A motor's ring of magnets has to be carried on a much thinner steel shaft. This part joins the two, 1,500 times a year.

With heights from the ring's rear end, positive toward the shaft's collar:

- Magnet ring: 42 mm bore, 0 to 12 mm, 47 g, bonded on; a stop is needed at its front end.
- Shaft: 12.045 mm seat from 9.5 to 17.5 mm, ending at a 15 mm collar; 4 mm key, 8 mm long, standing 1.5 mm above the seat.
- A fixed bearing sleeve, 24 mm across, reaches in from the rear up to 2 mm, round the shaft.
- A fixed wall lies ahead at 19 mm; coils lie outside a radius of 26.6 mm.
- 1 N m at 1,500 rpm, up to 100 °C.
- Low inertia, and the ring true to the shaft.

Low inertia asks for aluminium and an open shape; a press fit on steel that must hold when hot asks for a strong grade, so it is 7075. Ring seat and shaft bore are turned in one chucking, which keeps them true to each other.

The hub is a cup. Its sleeve is 41.95 mm outside and 38.6 mm inside, about 1.7 mm thick, and leaves 7 mm all round the fixed bearing sleeve. A lip of 44 mm stops the ring at 12 mm. A floor 2.5 mm thick leads to a 22 mm boss that runs forward to the collar and gives 7 mm of bore, 1.5 mm clear of the wall.

The bore is 12 mm, so the fit has 0.045 mm of interference. At 100 °C the aluminium's greater expansion takes about 0.011 mm of it. The keyway is 1.8 mm deep, leaves about 3 mm of boss outside it, and runs right through so that it can be broached.

The model, in build123d:

```python
"""Rotor hub."""

from build123d import *

BOND = 0.05  # glue gap on the diameter
EDGE = 0.2  # broken edges
LEAD_IN = 0.4
SHOULDER_L = 3
STACK_L = 10
ROTOR_BORE = 42
ROTOR_L = 12
FRONT_T = 5
FRONT_SEAT = 2
FRONT_BEARING = (12, 24, 6)
COLLAR_L = 3.5
HUB_KEY_W = 4
HUB_KEY_OUT = 1.8
HUB_BORE, HUB_FLOOR_T, HUB_LIP_D, HUB_LIP_T, HUB_BOSS_D = 38.6, 2.5, 44, 1, 22
Z_STACK = -FRONT_T - SHOULDER_L - STACK_L
Z_ROTOR = Z_STACK - (ROTOR_L - STACK_L) / 2
Z_COLLAR = FRONT_SEAT - COLLAR_L
HUB_SEAT_D = FRONT_BEARING[0]
HUB_TOP, HUB_FACE = Z_COLLAR - Z_ROTOR, ROTOR_L + HUB_LIP_T
HUB_FRONT = [(HUB_BOSS_D, HUB_TOP, LEAD_IN), (HUB_BOSS_D, HUB_FACE), (HUB_LIP_D, HUB_FACE, EDGE)]
HUB_OUTSIDE = [(HUB_LIP_D, ROTOR_L), (ROTOR_BORE - BOND, ROTOR_L), (ROTOR_BORE - BOND, 0, LEAD_IN)]
HUB_INSIDE = [(HUB_BORE, 0, EDGE), (HUB_BORE, HUB_FACE - HUB_FLOOR_T), (HUB_SEAT_D, HUB_FACE - HUB_FLOOR_T, EDGE)]
HUB_MOUTH = [(HUB_SEAT_D, HUB_TOP, LEAD_IN)]


def chamfered(corners):
    """The (radius, z) points of a closed outline, with its chamfers cut."""
    points = [Vector(c[0] / 2, c[1]) for c in corners]
    out = []
    for k, (here, corner) in enumerate(zip(points, corners)):
        if len(corner) == 2:
            out.append(here)
        else:
            out += [here + (other - here).normalized() * corner[2] for other in (points[k - 1], points[(k + 1) % len(points)])]
    return [(p.X, p.Y) for p in out]


def half_section(corners):
    with BuildSketch(Plane.XZ) as section:
        with BuildLine():
            Polyline(chamfered(corners), close=True)
        make_face()
    return section.sketch


with BuildPart() as hub:
    revolve(half_section(HUB_FRONT + HUB_OUTSIDE + HUB_INSIDE + HUB_MOUTH), Axis.Z)
    Box(HUB_SEAT_D / 2 + HUB_KEY_OUT, HUB_KEY_W, HUB_TOP, align=(Align.MIN, Align.CENTER, Align.MIN), mode=Mode.SUBTRACT)

result = hub.part
```
